The electric motor that drives a mulcher's rotor lies across the top of the cutting head, where branches strike it from ahead and above. It is 150 mm in diameter and runs from the left side plate, 540 mm left of the head's middle, to 240 mm. Its terminal box, 56 mm in diameter and on the same axis, reaches on to 203 mm, and the leads enter it from behind. In y/z from the rotor axis (mm rearward, mm up) its centre is 200/272, and it slides 30 mm inward and 22 mm outward at 54° to tension belts. The cover fixes to the front face of a bar, 30 mm high, which rises from 56/216 and leans back 14°, with M6 threads at mid-height, 245, 385 and 515 mm from the middle. Two M8 tabs beside the plate, 518 mm from the middle, face up a 34° slope at 95/317 and 120/334. Cooling air and cables need a way in, and 120 are needed a year.

Blows come from the front and top, so I cover only those sides and leave the back, the underside and the inner end open for air and cables.

One sheet of 3 mm S235 with two bends does it. It rises along the bar's front face, leans back at 34° over the tabs, and ends in a level lip at z 370. With the motor slid right out, its top reaches 365, so 5 mm remain. The slope clears it by about 14 mm. The lip runs back to 290 mm behind the rotor's axis, because the motor reaches 275 mm, and 288 mm when slid right out. A lip that ended at 245 mm would leave 30 to 43 mm of it open from above.

The sheet is 349 mm wide. It starts 1 mm from the side plate and ends 190 mm from the head's middle, 13 mm past the terminal box. A sheet 324 mm wide would still end 25 mm past the motor's inner end, but 12 mm short of the box's end, which branches could then strike. Its lower edge stops 3 mm above the bar's bottom edge, clear of the weld there.

Three 6.6 mm holes along the bar and two 9 mm holes at the tabs hold it at the front and at the plate. It is laser-cut, folded and powder-coated, and it lifts off when five screws are out.

CAD program (CadQuery, mm):

```python
"""Motor cover."""

from math import atan2, cos, degrees, radians, sin
import cadquery as cq

BEND_R = {2: 2, 3: 3, 4: 4, 5: 5, 6: 8}
CLEAR = {3: 3.4, 4: 4.5, 5: 5.5, 6: 6.6, 8: 9, 10: 11, 12: 13.5, 16: 17.5, 20: 21}
GUARD = 3
HEAD_X = 540
BAR = (56, 216)
BAR_H = 30
BAR_TILT = 14
TAB_HOLE = 22
COVER_X, COVER_FRONT, COVER_TOP = 190, 92, ((173, 370), (290, 370))  # past the terminal box, and past the motor slid right out
COVER_SCREW_X, COVER_TABS = (245, 385, 515), (20, 50)  # the tabs lie so far up the cover's slope


def step(point, length, angle):
    return point[0] + length * cos(radians(angle)), point[1] + length * sin(radians(angle))


def heading(a, b):
    return degrees(atan2(b[1] - a[1], b[0] - a[0]))


def on_bar(up):
    return step(BAR, up, 90 - BAR_TILT)


def facing(point, angle):
    """A workplane in the side view whose Z points along angle and whose X lies across the machine."""
    normal = (0, cos(radians(angle)), sin(radians(angle)))
    return cq.Workplane(cq.Plane(origin=(0, *point), xDir=(1, 0, 0), normal=normal))


COVER_SLOPE = heading(on_bar(COVER_FRONT), COVER_TOP[0])


def far_corners(points, thick):
    """The sharp corners of the far face of a folded sheet, whose metal lies to the left of the points."""
    ways = [heading(a, b) for a, b in zip(points, points[1:])]
    bends = [step(p, thick / cos(radians((b - a) / 2)), (a + b) / 2 + 90)
             for p, a, b in zip(points[1:], ways, ways[1:])]
    return [step(points[0], thick, ways[0] + 90), *bends, step(points[-1], thick, ways[-1] + 90)]


inside = [on_bar(3), on_bar(COVER_FRONT), *COVER_TOP]
outside = far_corners(inside, GUARD)
length = HEAD_X - 1 - COVER_X

cover = (
    cq.Workplane("YZ", origin=(COVER_X, 0, 0))
    .polyline(inside + outside[::-1])
    .close()
    .extrude(length)
)

# the bends
for corners, radius in ((inside, BEND_R[GUARD]), (outside, BEND_R[GUARD] + GUARD)):
    for y, z in corners[1:-1]:
        middle = (COVER_X + length / 2, y, z)
        cover = cover.edges("|X").edges(cq.selectors.NearestToPointSelector(middle)).fillet(radius)

screw_holes = (
    facing(on_bar(BAR_H / 2), 180 - BAR_TILT)
    .pushPoints([(x, 0) for x in COVER_SCREW_X])
    .circle(CLEAR[6] / 2)
    .extrude(5, both=True)
)
tab_holes = (
    facing(on_bar(COVER_FRONT), COVER_SLOPE + 90)
    .pushPoints([(HEAD_X - TAB_HOLE, up) for up in COVER_TABS])
    .circle(CLEAR[8] / 2)
    .extrude(5, both=True)
)

result = cover.cut(screw_holes).cut(tab_holes)
```
